Cables and air and water hoses rise through the middle of a robot's turning joint, which is full of grease. Something fixed must keep the two apart. Heights are in mm above the floor, on the joint's axis.

- Below: an iron deck from 158 to 176, bored 110. The piece stands still in it, and no grease may pass.
- Around it: a gear of 114 bore, from 200 to 320, turning at up to 655 rpm.
- Above: a lip seal of 110 bore, from 324 to 336, which turns round the piece at 110°/s.
- The top must stand clear of the turning deck, whose upper face is at 362.
- The cables twist by 180° each way and need at least 90 free, with no sharp edges.
- Only the seal's drag and the rubbing of cables load it.
- Yearly need: 1,200.

The seal and the deck both ask for 110 mm outside, so I start from drawn steel tube with a 100 mm bore and turn only the outside and the ends. The 5 mm wall leaves 10 mm more room than the cables need, and the drawn bore stays as it is.

The foot is 0.09 mm oversize and is pressed into the 18 mm deck. A press fit alone may weep grease, so an O-ring of 2 mm cord sits in a groove within that length. Just above the deck a 114 mm collar keeps the tube from slipping through. It ends below the gear, which then has 2 mm of clearance all round.

The seal's lip slides at only 0.055 × 1.92 = 0.11 m/s, so the C45 needs no hardening. Plain turning won't do there, though: it leaves a fine spiral, along which grease creeps past the lip. From 320 to 340 the outside is therefore plunge-ground to 110 after turning, to Ra 0.2 to 0.8 µm. The tube ends at 366, 4 mm above the deck. Both mouths of the bore are chamfered for the cables.

CAD program (CadQuery, mm):

```python
"""Cable tube."""

import cadquery as cq

TUBE_PRESS = 0.09
GROOVES = {3: (4, 2.3), 2: (2.65, 1.5)}  # width and depth by the O-ring's cord, which is squeezed by a quarter


def ring_groove(ring, r, z):
    """The corners of the groove for an O-ring round a shaft of radius r, from z upward."""
    bore, cord = ring
    top = z + GROOVES[cord][0]
    return [(r, z), (bore / 2, z), (bore / 2, top), (r, top)]


BASE_TOP, BASE_DECK = 190, 158
S_SPIGOT = 10
TUBE, TUBE_BORE, TUBE_TOP = 110, 100, 366
TUBE_RING = (107, 2)  # O-ring: bore, cord
TUBE_RING_AT = BASE_DECK + 8
TUBE_SEAT = BASE_TOP - S_SPIGOT - 4
CABLE_TUBE = [
    (TUBE_BORE / 2 + 2, BASE_DECK),
    (TUBE / 2 - 1, BASE_DECK),
    (TUBE / 2 + TUBE_PRESS / 2, BASE_DECK + 2),
    *ring_groove(TUBE_RING, TUBE / 2 + TUBE_PRESS / 2, TUBE_RING_AT),
    (TUBE / 2 + TUBE_PRESS / 2, TUBE_SEAT + 1),
    (TUBE / 2 + 2, TUBE_SEAT + 1),
    (TUBE / 2 + 2, TUBE_SEAT + 8),
    (TUBE / 2, TUBE_SEAT + 10),
    (TUBE / 2, TUBE_TOP - 3),
    (TUBE / 2 - 1, TUBE_TOP),
    (TUBE_BORE / 2 + 2, TUBE_TOP),
    (TUBE_BORE / 2, TUBE_TOP - 2),
    (TUBE_BORE / 2, BASE_DECK + 2),
]

result = cq.Workplane("XZ").polyline(CABLE_TUBE).close().revolve(360, (0, 0, 0), (0, 1, 0))
```
